Inside a robot vacuum, filtered air must travel from the dust bin to a fan that sits above and beside it. Take the fan's axis as origin, x forward, y left, heights from the floor. The bin's outlet faces forward at x -37.6, from y -16 to 60 and from height 50.1 to 57.3. A foam gasket round it, squeezed to 1.6 mm, seals against the duct's mouth at x -36. The fan draws through a 30 mm hole in a flat lid that closes this part at height 57.3. Two posts at x 36.2, y 4 and 24, end at height 48.6 and take 2.9 mm screws. The duct's rear end lies in a notch in the wall of the bin's bay; there, at x -35, a tongue on the lid reaches up to 0.1 mm under the bay's fixed roof, which keeps that end from rising. Below, the floating roller frame rises to height 48.5 and needs a stop there, with up to 22 N. The fan pulls 4,000 Pa. The air is dry and nearly clean, and the yearly number is 200,000.

Only 8.7 mm of height lies between the roller frame's stop and the lid, so the duct must be wide and flat. I make it an open trough in ABS, which welds tightly to a lid of the same plastic.

The floor is 1.5 mm thick, which leaves the full 7.2 mm of the bin's outlet inside. The mouth is as wide as the outlet too, so the air enters through about 550 mm² without a step. Toward the fan the plan narrows and closes round the hole with large radii. The wall stays over 9 mm from the hole's edge, so air can enter from all sides.

The underside is flat at height 48.6 and serves as the frame's stop. The frame lands 7 mm ahead of the fan's axis, so of its 22 N the roof takes 9 N through the lid's tongue, and the ears take 13 N. Even if the longer ear, 6.8 mm wide and 12.1 mm long from wall to screw, bore all of that, it would see 35 MPa, and ABS yields at about 40 MPa. Suction adds about 16 N over the trough's 4,000 mm², but it presses the lid and its fan down as hard as the floor up, so the ears feel none of it. A 0.8 mm radius joins floor and walls.

Two ears, 2 mm thick, reach forward to the posts. The trough draws upward, and its mouth is open to the top, so the mould needs no slide there. Over the ears it depends on the wall's outside: if that leaned out by 1° toward the rim, as the inside does, it would overhang each ear by 0.12 mm, and the steel that shapes the ear's top couldn't lift out. So the outside leans in toward the rim by 0.5°, all round, and the mould's upper half shapes it together with the ears; no slide is needed at all. This makes the wall 1.5 mm thick at the rim and 1.7 mm at the floor. At the mouth the foot stands 0.08 mm farther back than the rim, which the foam takes up.

The model, in CadQuery:

```python
"""Suction duct. Here the fan's axis lies at x -16, y -54; z is the height from the floor."""

import math
import cadquery as cq

DRAFT = 0.5
COVE = 0.8
CLEAR = 3.2
DUCT_Z, OUTLET_Y, OUTLET_Z = (48.6, 58.9), (-70, 6), (50.1, 57.3)
DUCT_SCREWS = [(20.2, -30), (20.2, -50)]
BAY_X = -52.4


def outline(points, z, grow=0):
    """A wire at height z through anticlockwise points, moved out by grow; a third number rounds that corner."""
    sketch = cq.Workplane("XY", origin=(0, 0, z))
    for i, (x, y, *radius) in enumerate(points):
        before, after = points[i - 1], points[(i + 1) % len(points)]
        l1, l2 = math.dist(before[:2], (x, y)), math.dist((x, y), after[:2])
        n1 = cq.Vector((y - before[1]) / l1, (before[0] - x) / l1)
        n2 = cq.Vector((after[1] - y) / l2, (x - after[0]) / l2)
        mitre = (n1 + n2) / (1 + n1.dot(n2))
        if radius:
            centre = cq.Vector(x, y) - mitre * radius[0]
            r = radius[0] + grow
            start, middle, end = (centre + n * r for n in (n1, (n1 + n2).normalized(), n2))
            sketch = sketch.lineTo(start.x, start.y).threePointArc((middle.x, middle.y), (end.x, end.y))
        else:
            corner = cq.Vector(x, y) + mitre * grow
            sketch = sketch.moveTo(corner.x, corner.y) if i == 0 else sketch.lineTo(corner.x, corner.y)
    return sketch.close().val()


def prism(points, start, end, draft=DRAFT):
    """A solid that has the outline's size at start and narrows toward end, which lies below."""
    lean = (start - end) * math.tan(math.radians(draft))
    return cq.Workplane(obj=cq.Solid.makeLoft([outline(points, end, -lean), outline(points, start)], True))


def grown(pair, by):
    return pair[0] - by, pair[1] + by


def duct_plan(inset=0):
    y0, y1 = grown(OUTLET_Y, 1.6 - inset)
    mouth = BAY_X + 0.3 - inset
    return [(mouth, y0), (-40 + inset / 2, y0), (-28 + inset / 2, -80 + inset, 8), (10 - inset, -80 + inset, 22), (10 - inset, -28 - inset / 2, 20), (-42 - inset / 2, y1, 6), (mouth, y1)]


def make_suction_duct():
    z0 = DUCT_Z[0]
    duct = prism(duct_plan(), OUTLET_Z[1], z0, -DRAFT)  # leans in toward the rim, so that the steel over the ears lifts out
    for x, y in DUCT_SCREWS:
        ear = cq.Workplane("XY", origin=((5 + x) / 2, y, z0)).slot2D(x - 5 + 2 * 3.4, 2 * 3.4).extrude(2)
        duct = duct.union(ear)
    duct = duct.cut(prism(duct_plan(1.5), OUTLET_Z[1], OUTLET_Z[0], 2 * DRAFT))
    # the floor's edges, without the one at the open mouth
    duct = duct.edges().filter(lambda e: abs(e.Center().z - OUTLET_Z[0]) < 0.01 and e.Center().x > BAY_X + 0.4).fillet(COVE)
    screws = cq.Workplane("XY", origin=(0, 0, z0)).pushPoints(DUCT_SCREWS).circle(CLEAR / 2).extrude(2)
    return duct.cut(screws)


result = make_suction_duct()
```
